A finger-operated slider keeps the hand lever of a drive carrier shut and must free it within 4 mm of movement. It works in a pocket 18 mm long, 22.1 mm high and 7.9 mm deep, whose lever end has a slot for a bolt at mid-height, 14.6 mm high and 3.8 mm deep from the mouth; measured along from the pocket's lever end and in from its mouth, the 2 mm top and bottom walls have windows at 0.6 to 8.6 and 10.4 to 15.6 mm along, 4.7 to 7.1 mm in, and a coil spring 3.6 mm across lies at mid-height, 5.5 mm in, from 1.4 mm along to the far end, held by two posts (up to 1.1 mm along, 1 to 3.3 mm above and below mid-height) and guided by two ribs (from 5.6 mm along to the far end, 2 to 3.3 mm above and below it), all 3 mm high, and pushes towards the lever with 2 N at rest and 4 N when pressed 3.2 mm further. The lever's lip ends 2.2 mm short of the pocket with its front face 3.7 mm in, leaves 15 mm of height for a bolt, may pull outward with 100 N, and comes back from the front on closing; 200,000 sliders are needed a year.

The slider rubs on plastic at every swap and has to snap in without fasteners, so it is moulded in acetal, which slides well and is tough.

Its body is 14.7 mm long, which leaves 3.2 mm of travel in the pocket. A bolt 14 mm high reaches 4.2 mm out of the pocket and overlaps the lip by 2.0 mm, so the lever is free after 2 mm. At 100 N the overlap bears 100 / 28 = 3.6 MPa. The front of the bolt is a ramp, by which the closing lever pushes the slider aside.

The body is hollow behind a 2 mm face. Its upper and lower arms are 0.9 mm thick and carry barbs 0.7 mm high, which drop into the windows and slide there. The mould parts at their catching faces, so they need no slides. Slots let the spring's seat pass the two posts, and a small ramp lifts the spring off them as the slider goes in. Four ribs on the face give the finger a grip.

The part in FreeCAD (millimetres):

```python
"""Latch. Its origin lies in the plane of the barbs' catching faces, 4.8 mm in from the pocket's mouth, at the pocket's lever end and mid-height.

x points into the pocket and y away from the lever. The constants give places in the carrier, where the mouth is at x = -159 and the pocket's lever end at y = 28.4.
"""

import math

import FreeCAD as App
import Part
from FreeCAD import Vector

DRAFT = 0.5
PLAY = 0.2  # a side, between mouldings that move
HEIGHT = 26.1
HALF = HEIGHT / 2
FRONT = -159
PIVOT = (-155.5, -51.5)
LIP_X = 0.2
WINDOW_X, WINDOWS_Y = (-154.3, -151.9), ((29, 37), (38.8, 44))
POCKET_Y, POCKET_Z, POCKET_X, LATCH_TRAVEL = (28.4, 46.4), HALF - 2, -151.1, 3.2
LATCH_AT, LATCH_L = (WINDOW_X[0] + 0.1, POCKET_Y[0]), POCKET_Y[1] - POCKET_Y[0] - LATCH_TRAVEL
LATCH_FACE, LATCH_T, LATCH_LEG, BARB, SEAT_Z = FRONT, 2, 0.9, 0.7, 8
FINGER_RIBS, FINGER_PITCH, FINGER_RIB = 4, 3.6, (21, 1.6, 0.8)
BOLT_Y, BOLT_Z, BOLT_X = 24.2, 7, PIVOT[0] + LIP_X - 0.1
COIL_D = 3.6
COIL_SEAT = POCKET_Y[0] + 1.4
GUIDE_Z, GUIDE_H, POST_Z = (COIL_D / 2 + PLAY, 3.3), 3, 1  # ribs beside the spring, and posts that hold it until the latch is in


def drafted(x, u, v, length, draft=DRAFT):
    """A block from x along the x axis, between the limits u in y and v in z; a positive draft narrows it."""
    inset = abs(length) * math.tan(math.radians(draft))
    sections = []
    for px, d in ((x, 0), (x + length, inset)):
        corners = [
            Vector(px, u[0] + d, v[0] + d),
            Vector(px, u[1] - d, v[0] + d),
            Vector(px, u[1] - d, v[1] - d),
            Vector(px, u[0] + d, v[1] - d),
        ]
        sections.append(Part.makePolygon(corners + corners[:1]))
    return Part.makeLoft(sections, True, True)


def pair(x, u, v, length):
    """Two straight blocks from x, between the limits u in y and v in z, and mirrored in z."""
    return [
        Part.makeBox(abs(length), u[1] - u[0], v[1] - v[0], Vector(min(x, x + length), u[0], low))
        for low in (v[0], -v[1])
    ]


def prism(points, direction):
    """A closed outline through the points, extruded."""
    return Part.Face(Part.makePolygon(points + points[:1])).extrude(direction)


x0, y0 = LATCH_AT
face, end, z = LATCH_FACE - x0, POCKET_X - PLAY - x0, POCKET_Z - PLAY
seat = COIL_SEAT - y0

latch = drafted(0, (0.05, LATCH_L - 0.05), (-z, z), face).fuse(
    drafted(0, (0.05, LATCH_L - 0.05), (-z, z), end)
)

depth = face + LATCH_T - end
hollow = drafted(end, (-1, LATCH_L + 1), (LATCH_LEG - z, z - LATCH_LEG), depth).cut(
    drafted(end, (0.1, seat), (-SEAT_Z, SEAT_Z), depth, -DRAFT)
)
latch = latch.cut(hollow)

# the spring's seat passes between the frame's posts
latch = latch.cut(pair(end, (-1, seat + 1), (POST_Z - PLAY, GUIDE_Z[1] + PLAY), -GUIDE_H))

# and its ramp takes the spring off them
ramp = prism(
    [
        Vector(end, seat - 0.7, -POST_Z),
        Vector(end, seat + 0.1, -POST_Z),
        Vector(end - 1.6, seat + 0.1, -POST_Z),
    ],
    Vector(0, 0, 2 * POST_Z),
)
latch = latch.cut(ramp)

for a, b in WINDOWS_Y:
    y = b - LATCH_TRAVEL - PLAY - y0
    barb = prism(
        [
            Vector(0, y, z - 0.5),
            Vector(0, y, z + BARB),
            Vector(0.5, y, z + BARB),
            Vector(2.1, y, z - 0.1),
            Vector(2.1, y, z - 0.5),
        ],
        Vector(0, -(b - a - LATCH_TRAVEL - 2 * PLAY), 0),
    )
    latch = latch.fuse(barb).fuse(barb.mirror(Vector(0, 0, 0), Vector(0, 0, 1)))

# bolt, with the ramp that the closing lever pushes on
bolt = prism(
    [
        Vector(face, 0.5, -BOLT_Z),
        Vector(face, -1.9, -BOLT_Z),
        Vector(BOLT_X - x0 - 0.6, BOLT_Y - y0, -BOLT_Z),
        Vector(BOLT_X - x0, BOLT_Y - y0, -BOLT_Z),
        Vector(BOLT_X - x0, 0.5, -BOLT_Z),
    ],
    Vector(0, 0, 2 * BOLT_Z),
)
latch = latch.fuse(bolt)
latch = latch.cut(pair(face, (BOLT_Y - y0, 0), (1.5, BOLT_Z - 3), BOLT_X - 1.4 - LATCH_FACE))

# finger ribs
r = FINGER_RIB[1] / 2
h = FINGER_RIB[0] / 2 - r
for i in range(FINGER_RIBS):
    y = LATCH_L / 2 + (i - (FINGER_RIBS - 1) / 2) * FINGER_PITCH
    p1, p2 = Vector(face, y - r, -h), Vector(face, y - r, h)
    p3, p4 = Vector(face, y + r, h), Vector(face, y + r, -h)
    slot = Part.Wire([
        Part.LineSegment(p1, p2).toShape(),
        Part.Arc(p2, Vector(face, y, h + r), p3).toShape(),
        Part.LineSegment(p3, p4).toShape(),
        Part.Arc(p4, Vector(face, y, -h - r), p1).toShape(),
    ])
    latch = latch.fuse(Part.Face(slot).extrude(Vector(-FINGER_RIB[2], 0, 0)))

result = latch.removeSplitter()
Part.show(result)
```
